This lower case of a make-up palette, 200,000 a year, holds a glued-in colour insert, 192.2 x 89.7 mm at its foot and 5.6 mm high, whose gate mark stands 0.4 mm proud at 15.75 mm left or right of centre. Measured from the insert's centre and the case's underside, rear +y, a lid lands at z 8 and turns about y 50.7, z 5 between x ±87.4, on two ISO 8751 coiled pins, 1.5 x 16 mm, which stay fast in the case and enter the lid by 4.4 mm; at 110° its two heels push forward with 64 N each at y 48.4, z 1.1. When shut, the lid's sprung tab, 12 mm wide, reaches down to z 2.3 with a 7 mm wide bead whose tip is at y −47.1, z 3; the bead must snap past the case with 0.5 mm of travel, and a thumb must reach under the lid's front edge.

Injection moulded ABS suits a tray with this much detail at 200,000 a year. The tray is 193 x 90.5 mm at its rim and leaves about 0.3 mm a side at the insert's foot. Two dimples 0.5 mm deep take the gate mark either way round.

Two ears, 11.3 mm wide and rounded at 3 mm about the axis, carry the pins. Each has a 1.55 mm seat, 8 mm long, so it grips more of the pin than the lid does. A wider mouth guides the pin in. Pockets thin the ears against sink but leave about 1 mm of plastic over the pin.

The heels land on the rear wall level with the 2 mm floor, which backs them up.

In front, a recess of 32 x 2.5 mm admits thumb and tab. Its nib has its crest at y −47.6, 0.5 mm ahead of the bead's tip, with 25° ramps so that it releases both ways. The pin holes need two side cores, and the recess a front slide.

The part in CadQuery (millimetres):

```python
"""Base."""

import cadquery as cq
from math import radians, tan

DRAFT, ROOT_R = 1, 0.5  # on all mouldings; radius of their inside corners
LENGTH, FRONT, CORNER = 198, -49, 1.5
BASE_H, FLOOR = 8, 2
TRAY_BACK, EDGE = 48.5, 0.8
TRAY_L, TRAY_W, TRAY_R = 193, 90.5, 0.8
EAR_W, EAR_R = 11.3, 3
EAR_ROOT_R, FOOT_R = 0.2, 1  # under the ears, and along the foot of the rear wall
POCKET_L, POCKET_W, POCKET_Y = 7.7, 4.7, 49.8
POCKET_DEPTH = 4.5
SADDLE = 1.8  # plastic over and before the pin's axis, inside the pocket
RECESS_L, RECESS_D = 32, 2.5
RECESS_H = 6.7
DIMPLE_D, DIMPLE_H = 8, 0.5  # room for the base's gate mark, and for the insert's either way round
SPRUE_D, STUB_H = 4, 0.45  # the most that is left of the base's sprue
AXIS_Y, AXIS_Z = 50.7, BASE_H - EAR_R
PIN_HOLE = 1.55  # the middle of the standard's 1.5 to 1.6, alike in ear and lid, since the ear sizes the coil
GRIP_L, GUIDE_D, MOUTH_D = 8, 1.8, 1.9  # length of the ear's seat, and the taper that leads to it
END_PLAY = 0.3  # between lid and ear; here it only rounds the corners of the gap between the ears
LEAD_IN = 0.2
NIB_L, NIB_D, CREST_L = 8, 1.1, 5.5
NIB_Z, CREST_H, RAMP = 3.9, 0.2, 25  # height and land of the crest, slope of the ramps
PITCH_X = 31.5
LEAN = tan(radians(DRAFT))
EAR_X = LENGTH / 2 - EAR_W
NIB_Y = FRONT + RECESS_D - NIB_D


def drafted(length, width, corner, depth, center=(0, 0), radius=0, draft=DRAFT):
    """A round-cornered block from the rim down, narrowing by the draft, with its far edges rounded."""
    prism = (
        cq.Workplane("XY", origin=(*center, BASE_H))
        .rect(length - 2 * corner, width - 2 * corner)
        .offset2D(corner)
        .extrude(-depth, taper=draft)
    )
    return prism.faces("<Z").edges().fillet(radius) if radius else prism


def ear_hole(start, end):
    """The pin hole of the right ear: a plain seat, and a taper outside it."""
    step = EAR_X + GRIP_L
    steps = [(start, PIN_HOLE), (step, PIN_HOLE), (step + LEAD_IN, GUIDE_D), (LENGTH / 2, MOUTH_D), (end, MOUTH_D)]
    outline = [(start, 0), *[(x, d / 2) for x, d in steps], (end, 0)]
    return (
        cq.Workplane("XY", origin=(0, AXIS_Y, AXIS_Z))
        .polyline(outline)
        .close()
        .revolve(360, (0, 0, 0), (1, 0, 0))
    )


foot = (TRAY_BACK - BASE_H * LEAN, 0)
ear_root = (TRAY_BACK - 2 * EAR_R * LEAN, AXIS_Z - EAR_R)

# Body with two ears, which are round about the hinge
ear_back = AXIS_Y + 2 * EAR_R
block = drafted(LENGTH, ear_back - FRONT, CORNER, BASE_H, (0, (FRONT + ear_back) / 2))
gap = drafted(2 * EAR_X, EAR_W, END_PLAY, BASE_H, (0, TRAY_BACK + EAR_W / 2), draft=-DRAFT)
side = (
    cq.Workplane("YZ", origin=(-LENGTH, 0, 0))
    .moveTo(FRONT - 1, 0)
    .lineTo(*foot)
    .lineTo(*ear_root)
    .lineTo(AXIS_Y, AXIS_Z - EAR_R)
    .threePointArc((AXIS_Y + EAR_R, AXIS_Z), (AXIS_Y, BASE_H))
    .lineTo(FRONT - 1, BASE_H)
    .close()
    .extrude(2 * LENGTH)
    .edges(cq.selectors.NearestToPointSelector((0, *foot)))
    .fillet(FOOT_R)
    .edges(cq.selectors.NearestToPointSelector((0, *ear_root)))
    .fillet(EAR_ROOT_R)
)
base = block.cut(gap).intersect(side).edges().fillet(EDGE)

# Tray and thumb recess
base = base.cut(drafted(TRAY_L, TRAY_W, TRAY_R, BASE_H - FLOOR, radius=ROOT_R))
base = base.cut(drafted(RECESS_L, 2 * RECESS_D, TRAY_R, RECESS_H, (0, FRONT), ROOT_R))
for x in (-PITCH_X / 2, PITCH_X / 2):
    dimple = cq.Solid.makeCone(
        DIMPLE_D / 2 - 3 * DIMPLE_H, DIMPLE_D / 2, DIMPLE_H, cq.Vector(x, 0, FLOOR - DIMPLE_H)
    )
    base = base.cut(cq.Workplane(obj=dimple))

# Dimple under the floor, in which the sprue is cut off
gate = cq.Solid.makeCone(DIMPLE_D / 2 + 3 * DIMPLE_H, DIMPLE_D / 2, DIMPLE_H)
stub = cq.Workplane("XY", origin=(0, 0, DIMPLE_H)).circle(SPRUE_D / 2).extrude(-STUB_H, taper=DRAFT)
base = base.cut(cq.Workplane(obj=gate)).union(stub)

# Pockets in the ears, each with a saddle over the pin
front, rear, top = AXIS_Y - SADDLE, AXIS_Y + EAR_R, AXIS_Z + SADDLE
saddle = (
    cq.Workplane("YZ", origin=(-LENGTH, 0, 0))
    .polyline([(front - top * LEAN, 0), (rear, 0), (rear, top), (front, top)])
    .close()
    .extrude(2 * LENGTH)
    .edges(cq.selectors.NearestToPointSelector((0, front, top)))
    .fillet(SADDLE)
)
pocket = drafted(POCKET_L, POCKET_W, ROOT_R, POCKET_DEPTH, ((LENGTH - EAR_W) / 2, POCKET_Y)).cut(saddle)
hole = ear_hole(EAR_X - 1, LENGTH / 2 + 1)
for tool in (pocket, hole):
    base = base.cut(tool).cut(tool.mirror("YZ"))

# Nib of the catch, with a ramp above and below its crest
depth = NIB_D + 0.1
nib = (
    cq.Workplane("XZ", origin=(0, NIB_Y + depth, NIB_Z + CREST_H / 2))
    .rect(NIB_L, CREST_H + 2 * depth / tan(radians(RAMP)))
    .workplane(offset=depth)
    .rect(CREST_L, CREST_H)
    .loft(ruled=True)
)

result = base.union(nib)
```
